Low on a submersible's hull a milled flat, 28 mm square with an M5 thread in its centre, supports the lower end of a guard hoop by way of a bracket. From that thread, with z square to the flat and x and y along its sides, the axis of the hoop, 14 mm round stainless 316 (solid bar for half of the brackets, tube with a 1 mm wall for the other half), passes through (50, 105, 92) mm and runs along x, rising 10 degrees toward z; it is straight for only 14 mm there. The bracket is welded to the hoop before the guard is bolted on, so the bolt must forgive about 1 mm of distortion, and a 200 N knock on the hoop beside it pushes with (24, −144, −137) N, while the guard's other brackets help to hold the hoop; 50 are needed a year, for seawater.

The hoop's straight run is short, so I let the bracket's edge straddle the hoop rather than lie along it. That works best when the hoop passes nearly square through the plate. With the foot turned 13 degrees on its flat, it crosses about 21 degrees off square; unturned, it would be 31.

The bracket is 3 mm 316, laser-cut, with one bend of about 84 degrees. From the bend a 20 mm wide leg runs aslant to the hoop, and the foot widens toward the bend to meet it. The leg's end has a round notch 14.6 mm across, a little over the hoop's 14 mm because of the slant, so it sits on the hoop for welding.

The bolt hole is 7 mm for M5, which gives 1 mm each way under a large washer. The knock runs mostly along the leg. Its 70 N across would bend a free 140 mm leg past yield, so other brackets must steady the hoop.

The model, in OpenSCAD:

```openscad
// Left lower stay, the bracket. Its origin is the thread's mouth and z is square to the flat, but x and y are the foot's own, turned -13 degrees about z from the flat's sides.
// Flat and hoop are first placed from the hull's centre.

$fn = 96;

FACET_X = 92;
FACET_R = 183.5;
FACET_LEAN = 10;
LOWER_ROLL = -46;
COPE_BACK = 3;
HOOP_Y = 260.5;
HOOP_TOP = 106;
HOOP_R = 112;
HOOP_END = 152;
STAY_W = 20;
STAY_T = 3;
STAY_FOOT = 11;
STAY_BEND = 3;
STAY_HOLE = 7;
// the lower stays cross their hoop aslant, and are notched to sit on it
LOWER_STAY_SWING = -13;
STAY_NOTCH_R = 7.3;
STAY_NOTCH_BACK = 0.9;
eps = 0.01;

HOOP_LOW = HOOP_TOP - 2 * HOOP_R;

// A flat on the hull: z points outward, x away from the hull's middle plane.
round_axis = [0, -cos(LOWER_ROLL), sin(LOWER_ROLL)];
flat_origin = round_axis * FACET_R + [FACET_X, 0, 0];
flat_x = [cos(FACET_LEAN), 0, 0] - round_axis * sin(FACET_LEAN);
flat_z = [sin(FACET_LEAN), 0, 0] + round_axis * cos(FACET_LEAN);
flat_y = cross(flat_z, flat_x);

// The foot's own x and y on that flat.
seat_x = flat_x * cos(LOWER_STAY_SWING) + flat_y * sin(LOWER_STAY_SWING);
seat_y = cross(flat_z, seat_x);

// Bend angle, leg length and sideways offset of a stay whose end stops back from the hoop's axis.
to_hoop = [HOOP_END + 5, -HOOP_Y, HOOP_LOW] - flat_origin;
end = [to_hoop * seat_x, to_hoop * seat_y, to_hoop * flat_z];
run = end.x - STAY_FOOT;
rise = end.z - STAY_T - STAY_BEND;
mid = STAY_BEND + STAY_T / 2;
full_length = sqrt(run^2 + rise^2 - mid^2);
short = 1 - COPE_BACK / norm([full_length, end.y]);
angle = atan2(rise, run) + atan2(mid, full_length);
leg_end = [full_length, end.y] * short;

way = leg_end / norm(leg_end);
side = way * STAY_W / 2;
root = STAY_W / 2 / way.x;  // half the leg's width at the bend

// The leg in the flat, from the end of the bend.
module stay_leg() {
    difference() {
        polygon([
            [-eps, -root],
            [0, -root],
            leg_end + [side.y, -side.x],
            leg_end + [-side.y, side.x],
            [0, root],
            [-eps, root]
        ]);
        translate(leg_end + way * (COPE_BACK - STAY_NOTCH_BACK))
            circle(r = STAY_NOTCH_R);
    }
}

module stay_foot() {
    difference() {
        union() {
            circle(d = STAY_W);
            polygon([
                [0, -STAY_W / 2],
                [STAY_FOOT, -root],
                [STAY_FOOT + eps, -root],
                [STAY_FOOT + eps, root],
                [STAY_FOOT, root],
                [0, STAY_W / 2]
            ]);
        }
        circle(d = STAY_HOLE);
    }
}

module bent_stay() {
    linear_extrude(STAY_T) stay_foot();

    translate([STAY_FOOT, 0, STAY_T + STAY_BEND]) {
        rotate([90, 90, 0])
            rotate_extrude(angle = angle)
                translate([STAY_BEND, -root])
                    square([STAY_T, 2 * root]);

        rotate([0, -angle, 0])
            translate([0, 0, -STAY_T - STAY_BEND])
                linear_extrude(STAY_T) stay_leg();
    }
}

bent_stay();
```
